- A threaded anchor in the underside of a cast-resin transformer; four per unit, 24,000 a year.
- Datum: its outer face, flush with the resin and against a 5 mm steel plate with a 13 mm hole.
- An M10 countersunk screw reaches 15.2 mm in. The neck of its head dips 0.15 mm below the face.
- A 2 mm sheet support presses on, with a 19.9 mm hole, and must seat 5 mm in from the face.
- An earth wire, 1.6 mm thick, is soldered round it, centred 10.5 mm in and bent to 7.5 mm inside radius.
- Pull on the screw in a fault: 3.6 kN.
- Liquid resin must not reach the thread.

It must take solder, conduct to earth and be cut fast, so it is free-cutting brass, turned from bar.

At the face a collar, 24 mm across and 5 mm high, bears on the plate. Tightening the screw then squeezes brass against steel and doesn't drag on the resin. The collar's back is the seat for the sheet, which presses on a 20 mm spigot. The shank behind is 18 mm, so the sheet's hole passes over it freely.

A groove, 3 mm wide and 1.5 mm deep, takes the earth wire and keys into the resin. The fault pull spreads over the shank at about 4 MPa. On a smooth, round shank only friction and the resin's bond would keep it from turning with a stuck screw and tearing the earth wire's joint. So a straight knurl of 56 ridges runs along the shank behind the groove, 14 mm long and 18.5 mm over the crests, which the sheet's 19.9 mm hole still clears. If a stuck screw is turned with 50 Nm, the ridges press on the resin at about 28 MPa, which it bears easily.

The M10 thread is 18 mm deep in a blind hole, with about 4 mm of brass left beyond the drill. A 12 mm conical mouth clears the neck of the screw's head.

CAD program (build123d, mm):

```python
"""Threaded anchor, drawn upside down: its outer face is at z = 0 and looks up."""

from math import radians, tan
from build123d import *

INSERT_M, INSERT_D, INSERT_L, INSERT_TAP, INSERT_DRILL = 10, 18, 28, 18, 22.5
COLLAR_D, COLLAR_H, INSERT_GROOVE, MOUTH_D = 24, 5, 9, 12
SPIGOT_D, SPIGOT_H = 20, 3  # the sheet's seat; its hole passes clear over the shank's knurl
KNURL_D, KNURL_FROM, KNURL_L, KNURL_RIDGES = 18.5, 13, 14, 56  # straight, so that the shank can't turn in the resin
GROOVE_W, GROOVE_DEEP, CHAMFER = 3, 1.5, 0.5  # the groove takes the wire and keys the resin
TAP_DRILL = {6: 5, 8: 6.8, 10: 8.5, 12: 10.2}
DRILL_POINT = 140
DOWN = (Align.CENTER, Align.CENTER, Align.MAX)


def tapped_hole(m, tap, drill):
    """A blind thread that goes down from z = 0, with its drilled end."""
    r = TAP_DRILL[m] / 2
    tip = drill + r / tan(radians(DRILL_POINT / 2))
    with BuildPart() as hole:
        with BuildSketch(Plane.XZ):
            Polygon((0, 0), (0, -tip), (r, -drill), (r, -tap), (m / 2, -tap), (m / 2, 0), align=None)
        revolve(axis=Axis.Z)
    return hole.part


def tube(outside, inside, width):
    with BuildPart() as ring:
        Cylinder(outside / 2, width)
        Hole(inside / 2)
    return ring.part


with BuildPart() as anchor:
    Cylinder(INSERT_D / 2, INSERT_L, align=DOWN)
    chamfer(anchor.edges().sort_by(Axis.Z)[0], CHAMFER)
    Cylinder(SPIGOT_D / 2, COLLAR_H + SPIGOT_H, align=DOWN)
    chamfer(anchor.edges(Select.LAST).filter_by(GeomType.CIRCLE).group_by(SortBy.RADIUS)[-1].sort_by(Axis.Z)[0], CHAMFER)
    Cylinder(COLLAR_D / 2, COLLAR_H, align=DOWN)
    with Locations((0, 0, -INSERT_GROOVE - GROOVE_W / 2)):
        add(tube(INSERT_D, INSERT_D - 2 * GROOVE_DEEP, GROOVE_W), mode=Mode.SUBTRACT)
    with BuildSketch(Plane.XY.offset(-KNURL_FROM)), PolarLocations(INSERT_D / 2, KNURL_RIDGES):
        RegularPolygon((KNURL_D - INSERT_D) / 2, 4)  # half of each square stands out as a ridge
    extrude(amount=-KNURL_L)
    add(tapped_hole(INSERT_M, INSERT_TAP, INSERT_DRILL), mode=Mode.SUBTRACT)
    Cone(0, MOUTH_D / 2, MOUTH_D / 2, align=DOWN, mode=Mode.SUBTRACT)  # clears the neck of the screw's head

result = anchor.part
```
